Inside the end wall of a fan coil, pipes at about 5 °C chill the air. The wall's outside must not sweat in a room at 27 °C and 60 % humidity, and electronics sit on it. Design the lining. Datum: x inward from the wall's inner face, y back from the case front, z up from its foot.

- Front lining ends at y = 6.8 and stops 19 mm short of the wall; floor lining's top is z = 260.
- Drain pan's end: x = 11.
- Drain spigot, 26 mm, passes at y 31, z 284; hardly any air may leak round it.
- Pipe opening to keep free: y 25–118, z 400–503.
- A row of 4.2 mm screws enters from outside at y = 188.
- Screw tips come down from the top to z = 600.5.
- Two 4.2 mm screws of the pipe cover enter from outside at y = 17, z = 396 and 505, and reach x = 7.7.
- Two more enter from the front at x = 6, z = 378 and 590, and reach y = 9.5.
- The wall's inner face runs from y = 1.8 to 198.4 and up to z = 608.
- One a unit, 4,000 a year.

Foam 10 mm thick leaves 1 mm to the drain pan. With foam at 0.04 W/mK and usual air films, the thermal resistances are 0.1 inside, 0.25 in the foam and 0.125 outside. The wall then sits at 27 − 22 x 0.125 / 0.475 = 21 °C, above the dew point of about 19 °C.

That holds only behind the foam. A sheet that started level with the front lining's inner face, at y = 6.8, and stopped short of the screws at the back and the top, at y = 182 and z = 598, would leave the wall bare for 5 mm at the front, 16 mm at the back and 10 mm at the top. Bare steel alone would sit at 27 − 22 x 0.125 / 0.225 = 15 °C and sweat; heat spreading along the wall from its lined part lifts that, but not surely past 19 °C. The sheet therefore reaches from y = 2.8 to y = 198 and up to z = 607, just clear of the bends at the wall's front and top. At most 1 mm stays bare, and the lined steel beside it keeps that at about 21 °C.

The sheet stands on the floor lining, at z = 260, and its front edge passes between the wall and the front lining, which stops 19 mm short. Screws enter it from three sides. The pipe cover's two run 7.7 mm into the 10 mm foam, and so does the rear row. The two from the front run 6.7 mm into its edge, and the tips from the top 6.5 mm. Soft foam gives way to their points and still covers the wall around them.

The pipe opening is cut to its full size. The spigot's hole is cut to the same 26 mm, which leaves about 0.1 mm round it at most. Everything is a straight cut through flat, self-adhesive sheet, which a steel-rule die does in one stroke.

The part in FreeCAD (millimetres):

```python
"""Right liner. Keeps the cold of the pipe end off the side and the control box.

Here x starts at the case's far end: the wall's inner face is at x = 1139, and inward is -x.
"""

import FreeCAD as App
import Part
from FreeCAD import Vector

W, D, H = 1140, 200, 610
SKIN = 0.8
T = 1
DECK_Z = 250
THICK_LINER = 10
COVER_Y0 = 9
COVER_Y1 = 120
COVER_Z0 = 388
COVER_Z1 = 513
PIPE_WINDOW = (COVER_Y0 + 16, COVER_Z0 + 12, COVER_Y1 - 2, COVER_Z1 - 10)
DRAIN_Y = 31
DRAIN_Z = 284
DRAIN_D = 26


def patch(y0, z0, y1, z1):
    """A rectangle between two corners, as thick as the liner."""
    return Part.makeBox(THICK_LINER, y1 - y0, z1 - z0, Vector(W - T - THICK_LINER, y0, z0))


liner = patch(SKIN + 2 * T, DECK_Z + THICK_LINER, D - 2, H - 3)  # to the wall's edges, which could sweat if bare
window = patch(*PIPE_WINDOW)
drain = Part.makeCylinder(DRAIN_D / 2, THICK_LINER, Vector(W - T - THICK_LINER, DRAIN_Y, DRAIN_Z), Vector(1, 0, 0))

result = liner.cut(window).cut(drain)
Part.show(result)
```
